The exhaust of a vacuum pump leaves through a KF40 port, with a spring-loaded check valve right behind it. This part is the port, and it also guides and stops the valve's poppet. Distances run inward from the port's face.
- Outside: ISO 2861 KF40. The flange passes a 58 mm wide slot in a panel.
- Valve body: starts at 38 with a 44 mm seal bore, has a shoulder at 46, then an M42 × 1.5 thread to 59. The seal is a 41 × 2 mm O-ring.
- Poppet: 32 mm disc, whose back is at 78 when shut; it must stop after 7 mm of lift. Its 5.92 mm stem points at the port and ends at 52.
- Spring: 12.5 mm outside, 10.9 inside, 22 mm long as fitted, behind the disc.
- Valve seat opening: 22 mm; do not throttle it further.
- Hot, dry air, nitrogen or argon. 1,000 a year.

Port, stem guide, spring seat and lift stop all lie on one axis, so I make them one turned piece of 304. The valve then drops in behind it with no extra bracket to line up.

The 43.9 mm tube stops on the body's shoulder at 46 mm, and the M42 thread follows. The O-ring's groove is 41 mm in diameter. In the 44 mm bore that leaves 1.5 mm for a 2 mm cord, a 25% squeeze.

Across the inner end stands a 4 mm wall. From it a 10 mm tube with a 6 mm bore reaches to 71 mm. Its end stops the poppet after 7 mm, and it holds 19 mm of stem whether the valve is open or shut. The spring slips over the tube and sits on the wall at 56 mm, which gives its 22 mm.

Six 9.5 mm holes pass the gas: 425 mm², against 380 mm² in the seat. They start 7.4 mm from the axis, clear of the spring. The rim's edges are broken by 0.3 mm for the hands that fit the clamp.

CAD program (OpenSCAD, mm):

```openscad
// Outlet flange. KF40, ISO 2861. Its inner end guides the poppet and seats the spring.

$fn = 180;
eps = 0.01;

OUTLET_X = -30;
SPIDER_X = 26;
SEAT_X = 52;
VALVE_LIFT = 7;
POPPET_T = 4;
STEM_D = 6;
OUTLET_TUBE_D = 44;
OUTLET_THREAD = 42;
OUTLET_SEAT_X = 16;
SPIDER_T = 4;
SPIDER_HOLES = 6;
SPIDER_HOLES_R = 12.2;
SPIDER_HOLE_D = 9.5;
KF_RIM = 3;  // ISO 2861
KF_RECESS = 2.5;
EDGE_BREAK = 0.3;
RELIEF_W = 3;
RELIEF_DEPTH = 1.1;

tube = OUTLET_TUBE_D - 0.1;
seat = OUTLET_SEAT_X - OUTLET_X;
end = SPIDER_X - OUTLET_X;
stop = SEAT_X - POPPET_T - VALVE_LIFT - OUTLET_X;

// Closed profile of [diameter, z], to revolve about Z.
module profile(points) {
    polygon([for (p = points) [p[0] / 2, p[1]]]);
}

// Section of a ring, to revolve about Z.
module ring(bore, outside, z0, z1) {
    translate([bore / 2, z0])
        square([(outside - bore) / 2, z1 - z0]);
}

// Profile of an ISO 2861 flange, from its bore round to its tube; the face is at z = 0 and the tube rises.
function kf_flange(outside, recess, tube, bore) =
    let (edge = EDGE_BREAK, back = tan(15))
    [
        [bore, KF_RECESS + edge],
        [bore + 2 * edge, KF_RECESS],
        [recess, KF_RECESS],
        [recess, edge],
        [recess + 2 * edge, 0],
        [outside - 2 * edge, 0],
        [outside, edge],
        [outside, KF_RIM - edge],
        [outside - 2 * edge, KF_RIM + edge * back],
        [tube, KF_RIM + (outside - tube) / 2 * back]
    ];

difference() {
    rotate_extrude()
        difference() {
            profile(concat(kf_flange(55, 41.2, tube, 38), [
                [tube, seat],
                [OUTLET_THREAD, seat],
                [OUTLET_THREAD, end - 1],
                [OUTLET_THREAD - 2, end],
                [10, end],
                [10, stop],
                [STEM_D, stop],
                [STEM_D, end - SPIDER_T],
                [35, end - SPIDER_T],
                [35, 30],
                [38, 26]
            ]));
            ring(OUTLET_THREAD - 2 * RELIEF_DEPTH, OUTLET_THREAD + 1, seat, seat + RELIEF_W);
            ring(41, tube + 1, seat - 5.4, seat - 2.6);
        }

    for (i = [0 : SPIDER_HOLES - 1])
        rotate([0, 0, i * 360 / SPIDER_HOLES])
            translate([SPIDER_HOLES_R, 0, end - SPIDER_T - eps])
                cylinder(d = SPIDER_HOLE_D, h = SPIDER_T + 2 * eps);
}
```
